The rod of a knee damper passes the braking force from the piston to the eye above it. Taking the piston's top face as datum, the eye's flat seat is 62.4 mm up; the piston is 9 mm thick with an M6 thread right through, and the eye has an M5 stud 7 mm long. In between, the rod slides 40 mm through a polyurethane seal, a lined bush and a wiper, all made for an 8 mm rod. It is pushed with up to 9.0 kN, holds oil in on one side and meets dust and damp on the other. We need 3,000 a year.

Seal life sets the surface and the push sets the steel. I turn the rod from stainless steel 420, harden it by induction to 52 HRC between the threads, then grind it to 7.97 mm and polish it.

The 9.0 kN goes through the end faces: the lower shoulder stands on the piston, and the upper end on the eye's seat. The full section sees 181 MPa. Round the tapped hole 30 mm² are left and see about 300 MPa. The lower shoulder is loaded hardest: its ring of about 17 mm² bears on the piston with some 540 MPa, against the 800 to which the steel is tempered. Elastic buckling takes in the whole damper, which pivots at both ends, 180 mm apart: with the cylinder stiff up to the piston, and the 74 mm from there to the eye's pin bending as rod, it would take about 26 kN. The lower shoulder reaches its 800 MPa at about 13 kN, so the steel would yield first.

The M6 stud is 8.5 mm long, so it ends inside the piston, and a 2 mm relief lets the shoulder seat. The M5 hole is tapped 8.3 mm deep for the 7 mm stud. Both ends of the ground length taper over 1 mm, which spares the seal's lip in assembly.

The model, in build123d:

```python
"""Piston rod."""

import math
from collections import namedtuple
from build123d import *

KNEE_Z = 515
CRANK = (-27, 9.5)  # upper damper pivot, from the knee axis
PIVOT = (-1, 346)  # lower damper pivot
DAMPER_LENGTH = math.hypot(CRANK[0] - PIVOT[0], KNEE_Z + CRANK[1] - PIVOT[1])
Bore = namedtuple("Bore", "at along d depth tap tap_depth pitch ream sink flat", defaults=(0, 0, 0, 0, 0, False))
RELIEF_W, RELIEF_DEPTH = 2, 0.75  # thread relief for a pitch of 1
PIN_PLAY = 0.03
ROD_D = 8
ROD_THREAD = 6
ROD_STUD = 8.5
PISTON_Z = 97
PISTON_H = 9
EYE_NECK = 12
EYE_STUD = (5, 7, 0.8)


def half_section(points):
    """The half section of a turned piece, from (radius, z) corners."""
    with BuildSketch(Plane.XZ) as section:
        with BuildLine():
            Polyline(*points, close=True)
        make_face()
    return section.sketch


def drilled(*holes):
    """What drill, tap, reamer and countersink take out for these holes."""
    with BuildPart() as cutters:
        for hole in holes:
            r = hole.d / 2
            wide, deep = (hole.tap / 2, hole.tap_depth) if hole.tap else (hole.ream / 2, hole.depth - 0.6) if hole.ream else (r, hole.depth)
            mouth = [(hole.sink / 2, 0), (wide, hole.sink / 2 - wide)] if hole.sink else [(wide, 0)]
            step = [(r, deep), (r, hole.depth)] if deep < hole.depth else []
            point = 0 if hole.flat else r / math.tan(math.radians(59))
            place = Plane(hole.at, z_dir=hole.along).location
            revolve(place * half_section([(0, 0), *mouth, (wide, deep), *step, (0, hole.depth + point)]), Axis(hole.at, hole.along))
    return cutters.part


ROD_L = DAMPER_LENGTH - EYE_NECK - PISTON_Z - PISTON_H
ROD_HOLE = Bore((0, 0, ROD_L), (0, 0, -1), 4.2, EYE_STUD[1] + 2.6, EYE_STUD[0], EYE_STUD[1] + 1.3)

r, stud, neck = (ROD_D - PIN_PLAY) / 2, ROD_THREAD / 2, ROD_THREAD / 2 - RELIEF_DEPTH
with BuildPart() as rod:
    revolve(half_section([(0, -ROD_STUD), (neck, -ROD_STUD), (stud, RELIEF_DEPTH - ROD_STUD), (stud, -RELIEF_W), (neck, -RELIEF_W), (neck, 0), (r - 0.2, 0), (r, 1), (r, ROD_L - 1), (r - 0.2, ROD_L), (0, ROD_L)]), Axis.Z)
    add(drilled(ROD_HOLE), mode=Mode.SUBTRACT)

result = rod.part
```
